This plate is the base of a shelf-carrying robot's frame and holds the steel uprights square to each other; the loaded robot weighs 415 kg. Positions are from the middle of the robot, x lengthwise. Two 6 mm girders stand at y = ±180. Castors at x = ±335, y = ±180 sweep a radius of 70 mm. Drive wheels, 165 mm in diameter, and their mounts lie beyond y = ±189 at x = 0, with axles 82.5 mm above the ground, and move 12 mm up and down. At x = 235, 43 mm above the ground, 40 mm pivot tubes reach from y = 185 to 217 on each side and slide 40 mm outward, then 21 mm toward +x, for removal. The plate's top lies 30 mm above the ground. Its edge backs a contact strip at y = ±291 and, in the middle of ends bowed to a radius of 1588 mm, at x = ±443.5, with corners of 128 mm radius. Indoor use; 1,000 a year.

The plate has to place many uprights and still let the drive wheels and castors through. I laser cut it from 4 mm S235: one flat cut gives the outline, the openings and every slot, and 1,000 a year doesn't pay for a press tool. Each upright has tabs, and the slots are 0.2 mm larger, so the frame locates itself before it is welded.

The castor holes are 144 mm across, 2 mm clear of the wheels' sweep. With a drive wheel 12 mm down, its tyre is 144 mm long at the plate's top, so the wheel notches are 160 mm long. The pivot notches reach y = 260, because the tubes' ends come out to 257 when they slide off. Smaller holes take the screws of the units that stand on the plate, and the one at x = 235, y = 0 takes a 6 mm dowel that centres the pivot tubes' shaft.

CAD program (CadQuery, mm):

```python
"""Floor plate. Its underside is z = 0, 26 mm above the ground."""

import math
import cadquery as cq

LENGTH = 925
WIDTH = 620
STRIP_PROUD, CORNER_R, BOW_R = 7, 140, 1600
END_X, SIDE_Y = LENGTH / 2 - STRIP_PROUD, WIDTH / 2 - STRIP_PROUD
CORNER_Y = SIDE_Y - CORNER_R
BOW_ANGLE = math.asin(CORNER_Y / (BOW_R - CORNER_R))
CORNER_X = END_X - BOW_R + (BOW_R - CORNER_R) * math.cos(BOW_ANGLE)
STRIP_INSET = 12
DOOR_PIVOT = (-292, -282)
SERVICE_X = 433
MAST_X = -388
FLOOR_T = 4
BRACKET_T = 4
SEAT_T = 8
WEB_T = 8
MAST_SEAT_W = 180
GIRDER_Y = 180
PLATE_T = 6
GIRDER_OUT = GIRDER_Y + PLATE_T / 2
CASTOR_X = 335
SEAT_HALF = 80
WEB_X, REAR_WEB_X = CASTOR_X - SEAT_HALF, 140
ARCH_FIX, CORNER_FIX, END_FIX, BRACKET_REACH = (109, 262), (265, 255), (400, 100), 18
TAB_L = 30
TAB_PLAY = 0.2
GIRDER_TAB_L, WEB_TAB_Y, STAY_TAB_X, SERVICE_TAB_Y, LUG_TAB_X = 40, 110, -305, 70, 190
SEAT_TAB_L, SEAT_TAB_Y, BRACKET_TAB_L, CAMERA_TAB_Y = 16, 32, 10, 10
CAMERA_X = -410
CAMERA_Y = 105
POSTS = [(x, s * y) for x, y in ((-15, 76), (210, 118)) for s in (-1, 1)]
DRIVE_AT = (58, 128)
DRIVE_HOLES = (138, 70)
ROCKER_AT = (235, 43)
ROCKER_Y = 189
BLOCK_HALF = 44
CRANK_Y = BLOCK_HALF + 2


def four(size, centre=(0, 0)):
    """The corners of a rectangular hole pattern."""
    return [(centre[0] + i * size[0] / 2, centre[1] + j * size[1] / 2) for i in (-1, 1) for j in (-1, 1)]


def pair(x, y):
    """A point on each side of the centre line."""
    return [(x, -y), (x, y)]


def plan(inset):
    """The body's outline seen from above."""
    r = CORNER_R - inset
    x, y = CORNER_X + r * math.cos(BOW_ANGLE), CORNER_Y + r * math.sin(BOW_ANGLE)
    end, side = END_X - inset, SIDE_Y - inset
    return (
        cq.Workplane("XY")
        .moveTo(-CORNER_X, -side)
        .lineTo(CORNER_X, -side)
        .tangentArcPoint((x, -y), relative=False)
        .threePointArc((end, 0), (x, y))
        .tangentArcPoint((CORNER_X, side), relative=False)
        .lineTo(-CORNER_X, side)
        .tangentArcPoint((-x, y), relative=False)
        .threePointArc((-end, 0), (-x, -y))
        .tangentArcPoint((-CORNER_X, -side), relative=False)
        .close()
    )


def openings(x0, x1, y0, y1, r):
    """A rounded opening on each side of the centre line."""
    return (
        cq.Workplane("XY")
        .pushPoints(pair((x0 + x1) / 2, (y0 + y1) / 2))
        .rect(x1 - x0, y1 - y0)
        .extrude(FLOOR_T)
        .edges("|Z")
        .fillet(r)
    )


CASTORS = four((2 * CASTOR_X, 2 * GIRDER_Y))
GIRDER_TAB_X, STAY_Y, WEBS = (-215, -110, 110, ROCKER_AT[0]), (MAST_SEAT_W - SEAT_T) / 2, (-WEB_X, REAR_WEB_X)

# width, height and places of the tab slots
slots = [
    (WEB_T, TAB_L, [at for x in WEBS for at in pair(x + WEB_T / 2, WEB_TAB_Y)]),
    (SEAT_T, SEAT_TAB_L, [at for castor in CASTORS[:2] for at in four((2 * SEAT_HALF - SEAT_T, 2 * SEAT_TAB_Y), castor)]),
    (BRACKET_TAB_L, BRACKET_T, four((2 * ARCH_FIX[0], 2 * (ARCH_FIX[1] - BRACKET_REACH)))),
    (BRACKET_TAB_L, BRACKET_T, [at for s in (-1, 1) for at in pair(s * CORNER_FIX[0], CORNER_FIX[1] + s * BRACKET_REACH)]),
    (BRACKET_T, BRACKET_TAB_L, four((2 * (END_FIX[0] - BRACKET_REACH), 2 * END_FIX[1]))),
    (GIRDER_TAB_L, PLATE_T, [at for x in GIRDER_TAB_X for at in pair(x, GIRDER_Y)]),
    (TAB_L, SEAT_T, pair(MAST_X, STAY_Y)),
    (TAB_L, PLATE_T, pair(STAY_TAB_X, STAY_Y) + pair(LUG_TAB_X, CRANK_Y + PLATE_T / 2)),
    (3, TAB_L, pair(CAMERA_X + 1.5, CAMERA_Y + CAMERA_TAB_Y)),
    (BRACKET_T, TAB_L, pair(SERVICE_X - BRACKET_T / 2, SERVICE_TAB_Y)),
]

floor = (
    plan(STRIP_INSET)
    .extrude(FLOOR_T)
    .pushPoints(CASTORS)
    .circle(SEAT_HALF - SEAT_T)
    .cutBlind(FLOOR_T)
    .cut(openings(-80, 80, ROCKER_Y - 3, LENGTH, 2))
    .cut(openings(ROCKER_AT[0] - 28, ROCKER_AT[0] + 42, GIRDER_OUT, 260, 2))
)
for w, h, points in slots:
    floor = floor.pushPoints(points).rect(w + TAB_PLAY, h + TAB_PLAY).cutBlind(FLOOR_T)
for d, points in (
    (5.5, POSTS),
    (6.2, [DOOR_PIVOT, (ROCKER_AT[0], 0)]),
    (4, four(DRIVE_HOLES, DRIVE_AT)),
):
    floor = floor.pushPoints(points).circle(d / 2).cutBlind(FLOOR_T)

result = floor
```
